One flap shuts either of two air ports, a quarter turn apart. Each port is 170 mm along the flap's axis and 156 across it, in flat sheet, and starts 19 mm from that axis; its middle is 97 from it. The shaft has a radius of 6.

Design the seal round a port. The same one serves both, so we need 240 a year. When shut, the flap lies parallel to the sheet and 14.5 mm off it, and overlaps the port by at least 12 on every side but the hinge side. There is no other end stop.

The actuator gives 5 N m. Fan suction of 0.5 kPa tries to lift the flap off the port. Expect damp air with some peroxide vapour.

The seal is also the stop, so it must be thick and soft enough to forgive a flap that isn't quite parallel, yet leave torque in hand.

I cut a plain frame from self-adhesive foam, 190 × 176 outside, 10 wide and 20 thick. Closed to 14.5 it is squeezed by 5.5 mm, a little over a quarter. A soft open-cell EPDM, which bears damp and peroxide vapour, presses back with about 4 kPa. On 6900 mm² that is 28 N, or 2.7 N m at 97 mm. Suction on the port adds 13 N, or 1.3 N m, so 4 of the 5 N m are used.

A frame 15 wide would start 4 mm from the axis and foul the shaft. The 10 mm width keeps the near edge 9 from the axis, 3 clear of the shaft.

Leakage through the foam is to be tested.

CAD program (CadQuery, mm):

```python
"""Flap seal. The origin is the port's middle on the face of the sheet, 97 from the flap's axis, and x runs along that axis."""

import cadquery as cq

SEAL_T = 20
SEAL_W = 10
SEAL_HALF = 95
SEAL_FROM = 9
SEAL_TO = 185
PORT = (2 * (SEAL_HALF - SEAL_W), SEAL_TO - SEAL_FROM - 2 * SEAL_W)
size = (PORT[0] + 2 * SEAL_W, PORT[1] + 2 * SEAL_W)

opening = cq.Workplane("XY").rect(*PORT).extrude(SEAL_T).edges("|Z").fillet(4)
frame = cq.Workplane("XY").rect(*size).extrude(SEAL_T).edges("|Z").fillet(1).cut(opening)

result = frame
```
